A sealed motor needs a front end that bolts to the machine and carries the fixed bearing. Distances are from the mounting face.

- Machine: pilot 60 h7, 3 mm forward; four M6 on a 92 mm circle at the corners. Outline within 90 mm square.
- Housing: end face 9 mm behind; bore 77 mm, 7 mm deep; four M4 threads on an 84 mm circle, 30 degrees off the flats' centrelines. This joint is sealed.
- Bearing 25 x 47 x 12, from 8 to 20 mm behind, clamped from the rear by a 62 mm disc with three M3 screws on a 54 mm circle.
- A retaining ring, 28.7 mm across in its groove, turns just ahead of the bearing. It is fitted from the front, over the 25 mm shaft, which spreads it to 29.8 mm.
- Shaft seal 35 mm outside, 7 mm wide, ahead of that ring.
- The winding's insulation begins 29 mm behind.
- Loads at the bearing: 481 N across, 230 N forward, 150 N rearward; IP65.
- 1,000 a year.

Bearing seat and housing spigot must share an axis, so I turn both in one chucking from 6061-T6 bar, then mill the square and drill it. At 1,000 a year a casting die would still leave all these seats to cut.

The plate is 81.5 mm square and 9 mm thick. The M4 heads sink 4.5 mm, below the mounting face. Behind it, a 76.97 mm spigot carries an O-ring groove, and a 66 mm boss surrounds the bearing with room for the M3 threads.

The boss's clamping face stops 0.15 mm short of the bearing's rear face, so the disc presses on the ring and not on the boss. A 62.3 mm recess centres the disc. Ahead of the bearing, a 42 mm chamber gives the retaining ring room to turn. The web between chamber and seal has a 31 mm bore, which lets the ring through at its spread size of 29.8 mm, with 0.6 mm to spare all round. The mounting face is masked from the anodising.

CAD program (CadQuery, mm):

```python
"""Front flange. Origin on the mounting face, which is masked from the anodising and stays bright."""

from math import cos, radians, sin, tan
import cadquery as cq

WIDTH = 81.5
CLIP = 4
FLANGE_T = 9
LEAD_IN = 0.5
EDGE = 0.3
PILOT_D, PILOT_H = 60, 3
MOUNT_PCD, MOUNT_D = 92, 6.6
BODY_PCD, BODY_ANGLE = 84, 30
M4_CLEAR, M4_SINK_D, M4_SINK_H = 4.5, 7.5, 4.5
PITCH = {3: 0.5, 4: 0.7, 5: 0.8, 12: 1.5, 16: 1.5}
M3_TAP, M3_DRILL = 7.5, 9.5
BORE_D = 77
SPIGOT_L, SPIGOT_PLAY = 6, 0.03
GROOVE_W = 2
GROOVE_DEPTH = 1.2
FRONT_BEARING = (25, 47, 12, 32)
FRONT_BEARING_AT = -8  # its outer face
KEEPER_AT = FRONT_BEARING_AT - FRONT_BEARING[2]
BOSS_D, CLIP_ROOM_D, CLIP_ROOM_L, WEB_D = 66, 42, 2, 31
KEEPER_OD = 62
KEEPER_PCD = 54
KEEPER_PLAY, KEEPER_SUNK = 0.3, 1.5  # a recess in the boss centres the keeper
KEEPER_NIP = 0.15  # the outer ring stands proud of its boss, so that the keeper clamps it
BOSS_AT = KEEPER_AT + KEEPER_NIP
BOSS_END_AT = BOSS_AT - KEEPER_SUNK
SEAL_D, SEAL_W, SEAL_SUNK = 35, 7, 0.5  # DIN 3760; packed with grease between and behind its lips, on a track of 50 HRC


def polar(r, angle):
    return r * cos(radians(angle)), r * sin(radians(angle))


BODY_SCREWS = [polar(BODY_PCD / 2, BODY_ANGLE + 90 * k) for k in range(4)]
MOUNT_HOLES = [polar(MOUNT_PCD / 2, 45 + 90 * k) for k in range(4)]
KEEPER_SCREWS = [polar(KEEPER_PCD / 2, 90 + 120 * k) for k in range(3)]


def half_section(points):
    """A closed outline of (diameter, z), to revolve about z."""
    return cq.Workplane("XZ").polyline([(d / 2, z) for d, z in points]).close()


def spigot(bore, root, way):
    """(diameter, z) of a spigot for that bore, from its root to its end, with the O-ring's groove."""
    d, floor, land = bore - SPIGOT_PLAY, bore - 2 * GROOVE_DEPTH, (SPIGOT_L - GROOVE_W) / 2
    steps = [(d, 0), (d, land), (floor, land), (floor, land + GROOVE_W), (d, land + GROOVE_W),
             (d, SPIGOT_L - LEAD_IN), (d - 2 * LEAD_IN, SPIGOT_L)]
    return [(d, root + way * z) for d, z in steps]


def tapped_hole(d, tap, drill):
    """From z = 0 upward, with the drill's point."""
    core = d - PITCH[d]
    return half_section([(0, 0), (d, 0), (d, tap), (core, tap), (core, drill),
                         (0, drill + core / 2 / tan(radians(59)))]).revolve(360, (0, 0, 0), (0, 1, 0))


FLANGE_OUTSIDE = [(PILOT_D - 2 * EDGE, PILOT_H), (PILOT_D, PILOT_H - EDGE), (PILOT_D, 0)]
FLANGE_INSIDE = [*spigot(BORE_D, -FLANGE_T, -1), (BOSS_D, -FLANGE_T - SPIGOT_L),
                 (BOSS_D, BOSS_END_AT + EDGE), (BOSS_D - 2 * EDGE, BOSS_END_AT)]
RECESS_D = KEEPER_OD + KEEPER_PLAY
BEARING_SEAT = [(RECESS_D + 2 * EDGE, BOSS_END_AT), (RECESS_D, BOSS_END_AT + EDGE), (RECESS_D, BOSS_AT),
                (FRONT_BEARING[1] + 2 * LEAD_IN, BOSS_AT), (FRONT_BEARING[1], BOSS_AT + LEAD_IN),
                (FRONT_BEARING[1], FRONT_BEARING_AT), (CLIP_ROOM_D, FRONT_BEARING_AT),
                (CLIP_ROOM_D, FRONT_BEARING_AT + CLIP_ROOM_L), (WEB_D, FRONT_BEARING_AT + CLIP_ROOM_L)]
SEAL_AT = PILOT_H - SEAL_SUNK - SEAL_W
SEAL_SEAT = [(SEAL_D + 2 * LEAD_IN, PILOT_H), (SEAL_D, PILOT_H - LEAD_IN), (SEAL_D, SEAL_AT), (WEB_D, SEAL_AT)]

turned = half_section([(0, PILOT_H), *FLANGE_OUTSIDE, *FLANGE_INSIDE, (0, BOSS_END_AT)])
bored = half_section([(0, PILOT_H), *SEAL_SEAT, *BEARING_SEAT[::-1], (0, BOSS_END_AT)])
keeper_hole = tapped_hole(3, M3_TAP, M3_DRILL).val()
keeper_holes = (
    cq.Workplane("XY", origin=(0, 0, BOSS_AT))
    .pushPoints(KEEPER_SCREWS)
    .eachpoint(lambda loc: keeper_hole.moved(loc), useLocalCoordinates=True)
)

flange = (
    cq.Workplane("XY")
    .rect(WIDTH, WIDTH)
    .extrude(-FLANGE_T)
    .edges("|Z")
    .chamfer(CLIP)
    .union(turned.revolve(360, (0, 0, 0), (0, 1, 0)))
    .cut(bored.revolve(360, (0, 0, 0), (0, 1, 0)))
)
flange = (
    flange.workplane(origin=(0, 0, 0), offset=0)
    .newObject([flange.val()])
    .cut(keeper_holes)
)
flange = (
    cq.Workplane("XY")
    .add(flange.val())
    .pushPoints(MOUNT_HOLES)
    .cskHole(MOUNT_D, MOUNT_D + 2 * LEAD_IN, 90)
)
flange = (
    cq.Workplane("XY")
    .add(flange.val())
    .pushPoints(BODY_SCREWS)
    .cboreHole(M4_CLEAR, M4_SINK_D, M4_SINK_H)
)

result = flange
```
